A drone's tailplane rests on two fins, and over each fin something inside the tailplane must take its fixings and about 20 N of air load. From the leading edge and the flat underside, the section has 135 mm chord, 18.3 mm depth and a 0.6 mm skin; a 10 mm tube spar crosses 24 mm aft and 8.8 mm up, and a rear web begins at 89.9 mm. At 38 mm aft an M4 screw comes from above through an 8 mm metal bush, 7 mm long, that stands on the fin under a 10 mm flange; at 80 mm a 4 mm pin rises 6 mm from the fin, and at 60 mm the left fin's plug meets a socket 8 × 20 × 12 mm whose leads leave sideways, for 120 pieces a year.

Tube, bush, pin and socket all meet in one short rib, with holes in two directions. Sintered PA12 makes it whole, and one shape serves both fins; the socket's pocket simply stays empty on the right.

The well for the bush's flange sets the width. It is 10.4 mm across, and in a 14 mm rib leaves 1.8 mm on each side; the socket's 8.3 mm pocket leaves 2.85 mm. The socket rests against two ledges about 2 mm long, and a 16 mm gap between them, open to the skin, lets the leads out sideways.

The bush's flange sits 7 mm up, in a 10.4 mm well that also passes the screw's head. It bears on 24 mm², so 20 N gives under 1 MPa.

The pin's hole is 4.3 mm wide, ends 8 mm above the underside and is chamfered, so the tailplane finds it easily. The spar's hole has 0.15 mm all round for adhesive.

CAD program (CadQuery, mm):

```python
"""Fin rib."""

import math
import cadquery as cq

GLUE = 0.15  # bond line
SLIP = 0.3  # play of printed pieces that come apart
PLY = 3  # thickness of the plywood rear web and stringers
LEAD_IN = 0.3
TIP_CHORD = 135
SKIN = 0.6
FIT = SKIN + GLUE
EDGE = 5.6  # so much of a section's sharp tail is cut off
THICKNESS, WEDGE = 13, 14  # per cent of the chord; degrees at the trailing edge
SLOPE = math.tan(math.radians(WEDGE))
WING_FOIL = ((100 - THICKNESS / SLOPE, THICKNESS, 190), (17, THICKNESS, 62), (3.7, 8.7, 16), (-1.4, 3, 3), (7, 0, 36))
REAR_WEB = 47.7
BUSH_RIM = 1
PLUG_WIDTH = 8
PLUG_LENGTH = 20
PLUG_BODY = 10
RECEPTACLE_BODY = 12
LEAD_ROOM = 9
LEDGE = 2
TAIL_SPAR = 10
TAIL_SPAR_AT = (24, 8.8)
FIN_RIB = 14
TAIL_SCREW_Y = 38
TAIL_SEAT = 8
TAIL_PLUG_Y = 60
TAIL_PIN_Y = 80
TAIL_PIN = 4
TAIL_BUSH = 8
TAIL_WELL = 10.4


def web_front(chord):
    return chord + EDGE - REAR_WEB - PLY


def foil_bends(corners, chord):
    """Centre, radius and the two outward normals of each rounded corner of a section."""
    k = (chord + EDGE) / 100
    tail = cq.Vector(chord + EDGE, 0)
    points = [tail, *(cq.Vector(y * k, z * k) for y, z, _ in corners), tail]
    normals = [cq.Vector((b - a).y, (a - b).x).normalized() for a, b in zip(points, points[1:])]
    return [(p - (n + m) * (r / (1 + n.dot(m))), r, n, m) for p, (_, _, r), n, m in zip(points[1:], corners, normals, normals[1:])]


def foil(corners, chord, inset, end):
    """A section, inset all round and cut off square at end."""
    bends = foil_bends(corners, chord)
    over, under = bends[0][2], bends[-1][3]
    sharp = chord + EDGE
    first, last = ((end, ((sharp - end) * n.x - inset) / n.y) for n in (over, under))
    section = cq.Workplane("YZ").moveTo(*first)
    for centre, radius, n, m in bends:
        start, middle, stop = (centre + way.normalized() * (radius - inset) for way in (n, n + m, m))
        section = section.lineTo(start.x, start.y).threePointArc((middle.x, middle.y), (stop.x, stop.y))
    return section.lineTo(*last).close()


rib = (
    foil(WING_FOIL, TIP_CHORD, FIT, web_front(TIP_CHORD) - GLUE)
    .moveTo(*TAIL_SPAR_AT)
    .circle(TAIL_SPAR / 2 + GLUE)
    .extrude(FIN_RIB / 2, both=True)
)

# Screw bush and the well above it
bush = cq.Workplane("XY", origin=(0, TAIL_SCREW_Y, -10)).circle(TAIL_BUSH / 2 + GLUE).extrude(40)
well = cq.Workplane("XY", origin=(0, TAIL_SCREW_Y, TAIL_SEAT - BUSH_RIM)).circle(TAIL_WELL / 2).extrude(30)
rib = rib.cut(bush).cut(well)

# Pin hole with a chamfered mouth
pin_radius = (TAIL_PIN + SLIP) / 2
pin = (
    cq.Workplane("XZ", origin=(0, TAIL_PIN_Y, 0))
    .polyline([
        (0, FIT),
        (pin_radius + LEAD_IN, FIT),
        (pin_radius, FIT + LEAD_IN),
        (pin_radius, 8),
        (0, 8),
    ])
    .close()
    .revolve(360, (0, 0), (0, 1))
)
rib = rib.cut(pin)

# The receptacle stands on two ledges, and its leads leave its back through a window across the rib.
pocket = cq.Workplane("XY", origin=(0, TAIL_PLUG_Y, -PLUG_BODY - GLUE)).box(
    PLUG_WIDTH + 2 * GLUE,
    PLUG_LENGTH + 2 * GLUE,
    PLUG_BODY + RECEPTACLE_BODY + 2 * GLUE,
    centered=(True, True, False),
)
window = cq.Workplane("XY", origin=(0, TAIL_PLUG_Y, RECEPTACLE_BODY)).box(
    2 * FIN_RIB, PLUG_LENGTH - 2 * LEDGE, LEAD_ROOM, centered=(True, True, False)
)
rib = rib.cut(pocket).cut(window)

result = rib
```
